A front castor of a 100 kg delivery robot has to be joined to the frame. The datum is the castor's swivel axis, with heights from the floor.

- Castor: top plate 77 x 67 mm, its upper face at 100, with four holes for M8 on 61.5 (across the robot) x 51.5. It is screwed on from below, where no spanner reaches the other side.
- Its wheel trails 30 mm off that axis, in any direction, and needs a free circle of 71 mm radius under the plate.
- Inboard: a grooved rail, 40 to 70 high, with its outer face 76 from the axis. The groove, at 55, takes M6 nuts.
- Outboard: a 30 mm square post with an M8 thread in its foot, 51 from the axis. Its length can follow your design.
- Load: 125 N at rest; allow 750 N, about the castor's rating, for knocks.
- Wet floors. Left and right alike, 100 a year.

The castor stands between a rail and a post, so the mount is a bridge: a flat top with one leg bent down onto the rail. It is laser-cut from 4 mm steel, bent once and zinc-plated against wet floors.

The leg is 72 mm from the swivel axis on its castor side, which just clears the wheel's 71 mm circle. Two M6 screws, 48 apart, hold it to the rail's groove. The post is bolted down outboard through a 9 mm hole.

With 750 N on the castor and its wheel swung inboard, the rail's side takes 750 x 81/125 = 486 N. At the nearer line of castor screws, 43 mm from the leg, that makes 21 N m. The 88 mm width, less two 10.5 mm holes, gives 67 x 4²/6 = 179 mm³, so about 118 MPa, half of the steel's yield.

The four 10.5 mm holes take pressed-in M8 nuts, so the castor is changed from below. The part is symmetrical and fits both sides.

The model, in OpenSCAD:

```openscad
// Castor mount. Screwed to a rail, it carries a corner post on its front castor. The origin is on the floor under the swivel.

$fn = 96;

BAR = 30;
FLOOR_Z = 36;
FLOOR_T = 4;
RAIL_X = 80;
RAIL_LOW = FLOOR_Z + FLOOR_T;
RAIL_Z = RAIL_LOW + BAR / 2;
RAIL_OUT = RAIL_X + BAR / 2;
UPPER_X = 222;
CLEAR_6 = 6.6;  // clearance holes
CLEAR_8 = 9;
CLINCH_8 = 10.5;  // hole for a clinch nut
CASTOR_X = 171;
CASTOR_H = 100;
CASTOR_HOLES = [61.5, 51.5];
MOUNT_T = 4;
MOUNT_W = 88;
MOUNT_SCREW_Y = 24;
MOUNT_TOP = CASTOR_H + MOUNT_T;
BOTH = [1, -1];
eps = 0.01;

wall = RAIL_OUT + MOUNT_T / 2 - CASTOR_X;
top = CASTOR_H + MOUNT_T / 2;

function arc(centre, r, from, to, steps = 24) =
    [for (i = [0 : steps])
        let (a = from + (to - from) * i / steps)
        centre + r * [cos(a), sin(a)]];

// The section of bent sheet whose middle runs up the wall and out along the top.
module folded(low, end, thickness, radius) {
    reach = radius + thickness / 2;
    bend = [wall + reach, top - reach];
    polygon(concat(
        [[wall - thickness / 2, low]],
        arc(bend, radius + thickness, 180, 90),
        [[end, top + thickness / 2], [end, top - thickness / 2]],
        arc(bend, radius, 90, 180),
        [[wall + thickness / 2, low]]
    ));
}

module top_hole(x, y, d) {
    translate([x, y, CASTOR_H - eps])
        cylinder(d = d, h = MOUNT_T + 2 * eps);
}

module mount() {
    difference() {
        rotate([90, 0, 0])
            linear_extrude(height = MOUNT_W, center = true)
                folded(RAIL_LOW + 2, UPPER_X + BAR / 2 + 1 - CASTOR_X, MOUNT_T, MOUNT_T);

        // castor bolts
        for (sx = BOTH, sy = BOTH)
            top_hole(sx * CASTOR_HOLES[0] / 2, sy * CASTOR_HOLES[1] / 2, CLINCH_8);

        // corner post
        top_hole(UPPER_X - CASTOR_X, 0, CLEAR_8);

        // rail screws
        for (s = BOTH)
            translate([wall, s * MOUNT_SCREW_Y, RAIL_Z])
                rotate([0, 90, 0])
                    cylinder(d = CLEAR_6, h = MOUNT_T + 2 * eps, center = true);
    }
}

mount();
```
